A ball carriage must not run off the lower end of its vertical rail while the press head is disconnected, or it loses its balls. Design the piece that closes the rail's foot.

Datum: the rail's centre line at its lower end, on the face of the mounting plate.

- The rail is 15 mm wide and stands 10 mm off the plate. The carriage rides round it and reaches 16 mm off the plate.
- The plate is 10 mm thick. It has two 3.4 mm holes, 4.5 mm either side of the centre line and 3 mm below the rail's end, reached from behind with M3 x 16 screws.
- In normal work the carriage stops 16.6 mm short.
- Worst load: half of a 1.4 kg head let down by hand, 7 N.

Dry indoor use; 240 a year.

With 7 N to carry, the size follows from the carriage and the screws. The block must stand higher than the rail to catch the carriage, so it is 12 mm deep: 2 mm above the rail, and 4 mm below the carriage's outer face. It is 16 mm wide, just more than the rail, and 6 mm high.

The screws come from behind, so the front stays plain. They pass the 10 mm plate and enter 6 mm. Two blind M3 threads, 7.5 mm deep, take them, and the drilled holes stop 3.5 mm short of the front face. At 6 mm high, 1.5 mm of metal remains above and below each thread.

I mill it from 6061 bar, which needs no tooling, then tumble it to take off the sharp edges and anodise it.

The part in build123d (millimetres):

```python
"""End block."""

from build123d import *

UP = (0, 0, 1)
BACK = (0, 1, 0)
LEFT = (-1, 0, 0)
RIGHT = (1, 0, 0)
SIDES = (-1, 1)
CUT = Mode.SUBTRACT
G18 = 9.728  # G1/8 pipe thread, ISO 228
PITCH = {3: 0.5, 4: 0.7, 5: 0.8, 6: 1, 8: 1.25, G18: 0.907}
CORE = {3: 2.5, 4: 3.3, 5: 4.2, 6: 5, G18: 8.8}
END_BLOCK, END_SCREW = (16, 12, 6), 4.5


def at(point, way=UP, x=None):
    """A place whose z axis points that way."""
    return Location(Plane(point, x_dir=x or (BACK if way in (LEFT, RIGHT) else RIGHT), z_dir=way))


def mouths(way, points):
    """Places on a face that looks that way, for holes."""
    return Locations(*[at(p, way) for p in points])


def about(size, centre=0):
    return centre - size / 2, centre + size / 2


def block(xs, ys, zs, radius=0, along=Axis.Z, mode=Mode.ADD):
    """A box between limits, with its edges along one axis rounded."""
    with BuildPart(mode=Mode.PRIVATE) as box:
        with Locations((sum(xs) / 2, sum(ys) / 2, sum(zs) / 2)):
            Box(*(abs(b - a) for a, b in (xs, ys, zs)))
        if radius:
            fillet(box.edges().filter_by(along), radius)
    add(box.part, mode=mode)


def rod(d, z0, z1, mode=Mode.ADD):
    with Locations((0, 0, (z0 + z1) / 2)):
        Cylinder(d / 2, abs(z1 - z0), mode=mode)


def drilled(d, depth):
    rod(d, -depth, 0, CUT)


def threaded(m, depth):
    """A thread right through, or into a passage."""
    drilled(m, depth)


def tapped(m, depth, pitches=2):
    """A blind thread, drilled so many pitches deeper."""
    threaded(m, depth)
    drilled(CORE[m], depth + pitches * PITCH[m])


width, depth, height = END_BLOCK
with BuildPart() as end:
    block(about(width), (-depth, 0), (-height, 0))
    with mouths(BACK, [(s * END_SCREW, 0, -height / 2) for s in SIDES]):
        tapped(3, 7.5)

result = end.part
```
